A folding handle on a 9 kg machine swings about this pin and is clamped along it. Measured outwards from the machine's wall, the pin is carried by an 8 mm hole, 9 deep, in the wall and by an 8 mm bore in a root plate that ends at 8 mm, with a recess 12 across and 2 deep at the plate's back; the handle's arm, bored 8 mm, turns and slides on it from 8 to 65 mm, and a hand nut with an M6 thread 11 deep presses on the arm's end. The worst load is 100 N from any side at the handle's tip, 116 mm from the pin's axis, in room air; 400 are needed a year.

100 N at 116 mm is 11.6 N m. If the pin takes it all in bending, its 7.9 mm running section sees 240 MPa. Annealed 303 would be close to yielding; 17-4PH aged to H1150 yields at about 700 MPa, and needs no coating.

It is turned, with the press seat and running seat cut together so that they share one axis. The seat is 8.04 mm, a press fit in the root plate. An 11 mm head lies in the plate's recess, trapped against the wall, so the nut's pull can't draw the pin out. An 8 mm tail of 7.97 diameter reaches into the wall and shares the side load.

The shoulder stops at 64 mm, 1 mm short of the arm's end. The nut therefore clamps the arm and not the pin. The M6 thread runs from 66 to 74 mm, behind a 2 mm relief.

The part in OpenSCAD (millimetres):

```openscad
// Arm spindle.

$fn = 96;

LEAD_IN = 0.4;
OUTER_X = 72;
ARM = 16;
POST_X = 129;
CAP_M = 6;
ROOT_T = 8;
ROOT_X = OUTER_X + ROOT_T;
ARM_L = POST_X + ARM / 2 - ROOT_X;
SPINDLE_D = 8;
SPINDLE_HEAD_D = 11;
SPINDLE_HEAD_H = 2;
SPINDLE_THREAD_L = 10;
SPINDLE_SHOULDER = ROOT_T + ARM_L - 1;
SPINDLE_TAIL = 8;

// The section of a turned piece, from [diameter, z] pairs.
module half_section(points) {
    polygon([for (p = points) [p[0] / 2, p[1]]]);
}

tail = SPINDLE_D - 0.03;
press = SPINDLE_D + 0.04;
run = SPINDLE_D - 0.1;
neck = CAP_M - 1.5;
end = SPINDLE_SHOULDER + SPINDLE_THREAD_L;

module spindle() {
    rotate_extrude()
        half_section([
            [0, -SPINDLE_TAIL],
            [tail - 2 * LEAD_IN, -SPINDLE_TAIL],
            [tail, LEAD_IN - SPINDLE_TAIL],
            [tail, 0.1],
            [SPINDLE_HEAD_D, 0.1],
            [SPINDLE_HEAD_D, SPINDLE_HEAD_H],
            [press, SPINDLE_HEAD_H],
            [press, ROOT_T - 0.5],
            [run, ROOT_T],
            [run, SPINDLE_SHOULDER - LEAD_IN],
            [run - 2 * LEAD_IN, SPINDLE_SHOULDER],
            [neck, SPINDLE_SHOULDER],
            [neck, SPINDLE_SHOULDER + 2],
            [CAP_M, SPINDLE_SHOULDER + 2],
            [CAP_M, end - 0.75],
            [neck, end],
            [0, end]
        ]);
}

spindle();
```
